- The point where a push-pull rod takes hold of a rocking sheet-metal bird.
- Datum: the bird's pivot. The rod must act at a point 24 mm behind it and 25.5 mm above.
- Available surface: the soldered seam under the tail. It climbs at about 47 degrees, from 15.5 to 22 mm behind the pivot, just inside that point.
- The rod comes up from below, nearly upright, and ends in a closed loop of 1.2 mm wire that lies across the bird. That loop is opened to hang it, and closed again. It must hang in this part and swing a few degrees, 45 times a minute.
- Load: well under 1 N in running, about 4 N either way if someone holds the bird in mid-stroke.
- Attached before painting.
- 1,000 a year.

All this needs is a small loop with a long foot, so one piece of wire does it. I take 1.2 mm S235, which is easily bent, tinned and soldered.

A straight shank of 9.5 mm lies along the seam, nearly the whole length available, so the solder has a long line to hold by. The rod pulls at about 40 degrees to that line: of 4 N, 3.1 N shears the solder and 2.6 N lifts the shank at its loop end. With the loop's centre 2.1 mm off the solder, that end carries 4 x 2.6 / 9.5 + 6 x 3.1 x 2.1 / 9.5² = 1.5 N per mm, or 3 MPa on a line only 0.5 mm wide. Soft solder bears some ten times that for a short while. The loop follows in the same plane, fore and aft, square to the rod's own loop.

The loop has a centre-line radius of 1.5 mm and so a 1.8 mm opening, 0.6 mm more than the rod's wire. It closes through 290 degrees. The gap left is about 0.2 mm, too narrow for 1.2 mm wire to escape.

With the bird held, 4 N across the full 3 mm of the loop gives 12 N mm, or 71 MPa. That is well below yield.

CAD program (CadQuery, mm):

```python
"""Tail eye. The origin is the middle of the shank's lower end, not the bird's pivot; Z runs up along the seam, X away from the bird."""

import math

import cadquery as cq

HOOK_D = 1.2
HOOK_R = 1.5
HOOK_SHANK = 9.5
HOOK_WRAP = 290


def on_loop(angle):
    a = math.radians(angle)
    return HOOK_R * (1 - math.cos(a)), HOOK_SHANK + HOOK_R * math.sin(a)


# A wire's centre line; it starts along +Z and bends toward +X.
wire_path = (
    cq.Workplane("XZ")
    .lineTo(0, HOOK_SHANK)
    .threePointArc(on_loop(HOOK_WRAP / 2), on_loop(HOOK_WRAP))
)

result = cq.Workplane("XY").circle(HOOK_D / 2).sweep(wire_path)
```
